Eight steel flaps hang in a row across the front of a mower deck and swing inward as grass pushes them. They need a common pivot.
- The deck's side walls are 3 mm thick, with outer faces 828 mm apart.
- Between them, eight 3 mm support plates are centred 6.5, 109, 212 and 314 mm either side of the middle.
- Walls, supports and flaps will be drilled to suit the pivot.
- Driving into a post can put 2,060 N on a single flap ear, up to 11.4 mm from a support's face when the flaps have slid downhill on a bank, with the next support's face 88 mm away.
- A bent flap must be replaceable from the side with hand tools.
- Wet grass, grit; 400 a year.

With all 2,060 N on one ear, 11.4 mm from a support, the pivot sees 20.8 N m. An 8 mm rod would reach 414 MPa, past the 235 MPa yield of S235; a 10 mm rod stays under it at 212 MPa. So it is plain 10 mm S235 bar, zinc plated because the flaps rub on it.

One continuous rod serves all eight flaps and draws out sideways through the wall. It is sawn to 828 mm, flush with the outer faces. Each end is tapped M6, 14 mm deep, for a screw whose head is wider than the rod and keeps it in the deck. There are no grooves or cross holes to weaken it between the supports.

The part in FreeCAD (millimetres):

```python
"""Flap rod, along z from the outer face of one side wall; the deck's middle is at z = 414."""

import FreeCAD as App
import Part
from FreeCAD import Vector

DECK_X = 414
DECK_T = 3
FLAP_ROD_D = 10

FLAP_RODS, FLAP_ROD_TAP = {"Stop rod": 2 * (DECK_X - DECK_T), "Flap rod": 2 * DECK_X}, 14  # lengths
name = "Flap rod"

length = FLAP_RODS[name]
part = Part.makeCylinder(FLAP_ROD_D / 2, length)
for end, way in ((0, 1), (length, -1)):
    part = part.cut(Part.makeCylinder(6 / 2, FLAP_ROD_TAP, Vector(0, 0, end), Vector(0, 0, way)))
    part = part.cut(Part.makeCylinder(5 / 2, FLAP_ROD_TAP + 3, Vector(0, 0, end), Vector(0, 0, way)))

result = part.removeSplitter()
Part.show(result)
```
